Design the rear leg of a walking toy bull; a pair swings together about the hip, one outside each side plate. From the hip's centre, three 2 mm shafts cross it: the hip itself, a wheel axle 9 mm behind and 64.5 mm below, and a pawl shaft 13.7 mm behind and 44 mm below. A ram pushes on the middle of the axle, so each leg takes 10 N steadily and an estimated 25 N when the toy is let go under pressure. The wheel, 28 mm across, runs beside the leg and must reach the floor throughout a swing of 76 degrees. It should look like a bull's leg. We make 100,000 a year.

The leg ties three shafts together at fixed distances, and all of them cross it squarely. One flat piece of laser-cut 2.5 mm plywood does that, and the same piece serves left and right.

All three holes are 2.2 mm, so the shafts turn freely. At 25 N the axle bears on 2 x 2.5 = 5 mm² of wood, which is 5 MPa.

A broad haunch surrounds the hip. The shin is about 7 mm wide where the pawl shaft crosses it, and keeps more than 2 mm of wood on each side of that hole. 25 N square to the leg, 20.5 mm below, makes about 26 MPa there, against some 40 for plywood along the grain. The hoof ends about 4 mm below the axle, so the 14 mm wheel radius keeps it well off the floor as the leg leans. In front of the axle hole only about 1.7 mm of wood remains, which is the place to watch in a fall.

The part in OpenSCAD (millimetres):

```openscad
// Rear leg.

$fn = 96;

SHEET = 2.5;  // bought as 2.4 to 2.6, and set to each batch as measured
RUNNING_HOLE = 2.2;
WHEEL_D = 28;
REAR_AXLE = [77.5, WHEEL_D / 2];
HIP = [68.5, 78.5];
PAWL_DISTANCE = 21;
REAR_PAWL_ANGLE = 77;
REAR_PAWL = polar(PAWL_DISTANCE, REAR_PAWL_ANGLE, REAR_AXLE);
LEG_OUTLINE = [
    // shin, haunch, hock and heel
    [
        [77, 20], [76.8, 22.5], [77.5, 26], [78.5, 30], [78.8, 35], [77.8, 40], [75.5, 46], [72, 52], [67.5, 57.8], [63, 63],
        [58.8, 68], [55.9, 73], [54.8, 78.5], [56.1, 84], [60, 88.2], [65.5, 90.8], [72, 91.7], [77, 90.7], [81, 88], [83.6, 83.5],
        [84.9, 77.5], [84.3, 71.5], [82, 66.5], [80.2, 63], [79.8, 59], [80.8, 54.5], [83.5, 50], [86.6, 47], [87.6, 45],
        [86.9, 41], [86, 36], [85.3, 31], [85, 26], [84.5, 23], [82.9, 20.7], [82, 18.4], [81.9, 15], [81, 11.7], [78.5, 10.4], [74.6, 10.2]
    ],
    // hoof
    [[74.6, 10.2], [74.4, 12], [74.9, 15.5], [76.1, 18.3], [77, 20]]
];
SPLINE_STEPS = 16;  // facets between neighbouring points
eps = 0.1;

function polar(length, angle, start = [0, 0]) = start + length * [cos(angle), sin(angle)];

function reversed(list) = [for (i = [len(list) - 1:-1:0]) list[i]];

// Slope at the first point of the cubic through the first four points,
// from the chord lengths h and the chord directions d.
function end_slope(h, d) =
    let (
        a = (d[1] - d[0]) / (h[0] + h[1]),
        b = (d[2] - d[1]) / (h[1] + h[2]),
        c = (b - a) / (h[0] + h[1] + h[2])
    )
    d[0] - h[0] * a + h[0] * (h[0] + h[1]) * c;

// Slopes from point i to the last that keep the curvature continuous:
// each slope is e - c * (the next slope).
function slopes(h, d, last, c, e, i = 1) =
    i == len(h) ? [last] :
    let (
        w = 2 * (h[i - 1] + h[i]) - h[i] * c,
        ci = h[i - 1] / w,
        ei = (3 * (h[i] * d[i - 1] + h[i - 1] * d[i]) - h[i] * e) / w,
        rest = slopes(h, d, last, ci, ei, i + 1)
    )
    concat([ei - ci * rest[0]], rest);

// A smooth cubic curve through the points, without its last point.
function spline(points) =
    let (
        n = len(points) - 1,
        h = [for (i = [0:n - 1]) norm(points[i + 1] - points[i])],
        d = [for (i = [0:n - 1]) (points[i + 1] - points[i]) / h[i]],
        first = end_slope(h, d),
        last = end_slope(reversed(h), reversed(d)),
        m = concat([first], slopes(h, d, last, 0, first))
    )
    [
        for (i = [0:n - 1], k = [0:SPLINE_STEPS - 1])
            let (u = k / SPLINE_STEPS, v = 1 - u)
            v * v * (1 + 2 * u) * points[i]
            + u * u * (3 - 2 * u) * points[i + 1]
            + h[i] * u * v * (v * m[i] - u * m[i + 1])
    ];

module outline() {
    polygon([for (run = LEG_OUTLINE) each spline(run)]);
}

module leg() {
    translate([-HIP[0], -HIP[1], 0])
        difference() {
            linear_extrude(SHEET) outline();
            for (place = [HIP, REAR_PAWL, REAR_AXLE])
                translate([place[0], place[1], -eps])
                    cylinder(h = SHEET + 2 * eps, d = RUNNING_HOLE);
        }
}

leg();
```
